- Hangs a conveyor's gearmotor under its bed, and lets the drive chain be tensioned.
- Datum: the bed's centre line, midway between the fixing nuts; x along the bed, y across.
- Above: two bed lips, from y = 216 to 254 mm on each side, with M6 nuts at x = ±60, y = ±238 mm. The bed between them is open.
- Below: the reducer's M8 bolts at x = ±50, y = 140 and 200 mm, inserted from above.
- Mass hung: 21 kg.
- Chain: 15.9 mm pitch, pulling along x and 25 degrees upward, at y = 322 mm. The reducer's shaft lies 186 mm below the lips, and the chain's lower strand pulls, 33 mm off the shaft's axis. Peak pull is 1.3 kN, in a jam.
- The chain must be shortened by two whole links before tensioning runs out.
- Indoor dust, slight vibration.
- Yearly need: 60.

Removing two links brings the shafts one pitch closer, 15.9 mm. The plate therefore slides in four slots with 24 mm between end centres. Along the sloping chain that gives about 22 mm, so no half link is ever needed.

The plate spans the full 508 mm between the bed's outer sides and is 180 mm long, which leaves metal round the slots. Four plain 9 mm holes take the reducer's bolts. Their heads sit in the open bed, clear of the lips.

In a jam the chain tilts the gearmotor with 1.18 kN x 183 mm at the shaft, and with 1.3 kN x 33 mm more because the lower strand pulls: 216 + 43 = 259 N m. I estimate 190 MPa beside the reducer's bolts in 6.35 mm steel, against a yield of 235 MPa. Plate of 4.76 mm would reach about 340 MPa and bend. The part is flat, so laser cutting makes it complete before powder coating.

The part in FreeCAD (millimetres):

```python
"""Motor plate."""

import FreeCAD as App
import Part
from FreeCAD import Vector

PLATE = 6.35
BED_W = 508
LIP_BOLT_Y = 238
REDUCER_Y = 170
MOTOR_PLATE_W, MOTOR_PLATE_BOLT_X, TENSION = 180, 60, 24
REDUCER_BOLTS = [(x, y) for x in (-50, 50) for y in (-30, 30)]
CLEAR = {3: 3.4, 4: 4.5, 5: 5.5, 6: 6.6, 8: 9, 10: 11}


def bottom(points, z=0, at=(0, 0)):
    return [Vector(at[0] + x, at[1] + y, z) for x, y in points]


def bore(shape, d, depth, places):
    return shape.cut([Part.makeCylinder(d / 2, depth, p) for p in places])


def lip_bolts(x):
    return [(px, py) for px in (-x, x) for py in (-LIP_BOLT_Y, LIP_BOLT_Y)]


def slot(x, y, length, d, depth):
    """A slot along x, with its length between the end centres."""
    a, r = length / 2, d / 2
    p1, p2 = Vector(x - a, y - r, 0), Vector(x + a, y - r, 0)
    p3, p4 = Vector(x + a, y + r, 0), Vector(x - a, y + r, 0)
    wire = Part.Wire([
        Part.LineSegment(p1, p2).toShape(),
        Part.Arc(p2, Vector(x + a + r, y, 0), p3).toShape(),
        Part.LineSegment(p3, p4).toShape(),
        Part.Arc(p4, Vector(x - a - r, y, 0), p1).toShape(),
    ])
    return Part.Face(wire).extrude(Vector(0, 0, depth))


part = Part.makeBox(MOTOR_PLATE_W, BED_W, PLATE, Vector(-MOTOR_PLATE_W / 2, -BED_W / 2, 0))
part = part.makeFillet(6, [e for e in part.Edges if abs(e.Length - PLATE) < 1e-6])
part = part.cut([slot(x, y, TENSION, CLEAR[6], PLATE) for x, y in lip_bolts(MOTOR_PLATE_BOLT_X)])
part = bore(part, CLEAR[8], PLATE, bottom(REDUCER_BOLTS, at=(0, REDUCER_Y)))

result = part
Part.show(result)
```
